On the inner side of a robot's ankle, a small light barrier watches a turning flag to find the joint's home position. The other foot passes close by and could knock it.

Positions are from the joint's axis on the plate's outer face; x points toward the sensor's cable.

- The flag turns within a 25 mm circle and stands 6 mm high.
- The sensor reaches from x = 6 to 27, is 20 mm wide at its foot and 10 mm high. Its cable leaves along x.
- M3 threads in the plate at (0, ±26.5).
- Students need to see the flag while they set the joint.
- Nothing may stand more than 20 mm off the plate, screws included.
- Two a year, one for each ankle.

To keep the flag in view I use clear acrylic, milled as a cap 60 mm across and 13 mm high. The pocket is 46 mm across and 11 mm deep, which leaves 1 mm over the sensor and a 2 mm roof. Milling leaves acrylic matt, so the roof must be polished wherever the cutter has passed, the pocket's floor above all; otherwise the flag shows only as a blur.

The wall is 7 mm thick because the screws run down inside it: a 3.4 mm hole at its middle leaves 1.8 mm on either side. They bear on the full height of the wall, so tightening them doesn't bend the roof. With their heads the guard stands 16 mm off the plate.

One side is open over 24 mm for the sensor's foot and cable, with 2 mm to spare each side of the foot. The roof carries on over the opening. The screws go in dry, since thread lock crazes acrylic.

The model, in CadQuery:

```python
"""Sensor guard."""

import cadquery as cq

CLEAR = {3: 3.4, 4: 4.5, 5: 5.5, 8: 9}
GUARD_D, GUARD_H, GUARD_SCREWS = 60, 13, [(0, 26.5), (0, -26.5)]

pocket = cq.Workplane("XY").circle((GUARD_D - 14) / 2).extrude(GUARD_H - 2)
opening = cq.Workplane("XY").box(GUARD_D, 24, GUARD_H - 2, centered=(False, True, False))
screws = cq.Workplane("XY").pushPoints(GUARD_SCREWS).circle(CLEAR[3] / 2).extrude(GUARD_H)

guard = (
    cq.Workplane("XY")
    .circle(GUARD_D / 2)
    .extrude(GUARD_H)
    .cut(pocket)
    .cut(opening)
    .cut(screws)
)

result = guard
```
